Three of an underwater vehicle's six thrusters need a left-hand propeller, 18 a year. It turns at 1,800 rpm in a round duct of 182 mm bore and 90 mm length, and must pull about as well in reverse.

Datum: the duct's middle, z toward the motor. The shaft is 11.96 mm in diameter from z −13.5 to a 14 mm shoulder at z 19. A 4 mm cross pin, 30 mm long, passes through it at z 14. An M10 lock nut on a 20 mm washer clamps the hub from the other end, at z −16. The motor housing, 56 mm across, begins at z 24.

Continuous torque is 4 N m, peak 5.5 N m; allow for 300 N of thrust. It runs in sea water with some sand and weed.

Twisted blades in small numbers suit powder printing: no mould, and no supports to clean off. PA12 takes up little water and doesn't corrode.

- **Blades:** three, 178 mm across, so 2 mm clear of the duct. The pitch is 135 mm, or 4 m/s at 1,800 rpm. Their sections are ellipses, alike at both edges, so reverse works like forward.
- **Strength:** each blade carries 100 N about 38 mm from the hub. On a root 6.6 mm thick that would be some 23 MPa, roughly half of what PA12 bears. But the blades meet the hub in a sharp corner, which about doubles the stress and would leave nothing over. So they thicken toward the hub, to a root of about 39 × 9.3 mm: some 11.5 MPa, and 23 MPa in the corner. A 3 mm fillet has too little room, as the blades' edges come within about 2.5 mm of the hub's nut end. The root moves slowest, so its thickness costs little pull.
- **Hub:** 35 mm long, from the nut to the shoulder, growing from 38 to 50 mm across, with a 12.2 mm bore. It ends 5 mm short of the housing. Only a ring 0.9 mm wide, some 30 mm² without the slot, rests on the shoulder: 300 N makes 10 MPa there, but each kN from the nut adds 34 MPa. So run the lock nut up only until the end play is gone; tightened as on steel, it would crush the hub.
- **Drive:** a 4.2 mm slot in the hub's end drops over the cross pin. At 5.5 N m each half of the pin presses on its wall with about 260 N. A round pin meets a flat wall on a line, so it will dent the PA12; a dent 1.5 mm wide and 0.15 mm deep brings the pressure down to 20 MPa. The slot still drives, but its play grows with reversing and should be checked at each service.

The elliptical blades have thin edges, which weed and sand will wear first.

The part in CadQuery (millimetres):

```python
"""Left propeller."""

import math
import cadquery as cq

DUCT_L = 90
PROP_D = 178
PROP_PITCH = 135

sections = [
    cq.Workplane("YZ", origin=(r, 0, 0))
    .ellipse(chord / 2, thick / 2, rotation_angle=-math.degrees(math.atan(PROP_PITCH / (2 * math.pi * r))))
    .val()
    for r, chord, thick in ((16, 34, 11), (52, 56, 5), (PROP_D / 2 + 1, 72, 3))  # thick at the root, for the sharp corner there
]
blade = cq.Workplane(obj=cq.Solid.makeLoft(sections)).intersect(
    cq.Workplane("XY").cylinder(DUCT_L, PROP_D / 2)
)

part = (
    cq.Workplane("XZ")
    .polyline([(6.1, -16), (19, -16), (23, -6), (25, 19), (6.1, 19)])
    .close()
    .revolve(360, (0, 0, 0), (0, 1, 0))
)
for i in range(3):
    part = part.union(blade.rotate((0, 0, 0), (0, 0, 1), i * 120))
part = part.cut(
    cq.Workplane("XY", origin=(0, 0, 19 - 7.2)).box(31, 4.2, 7.2, centered=(True, True, False))  # takes the drive pin
)

result = part
```
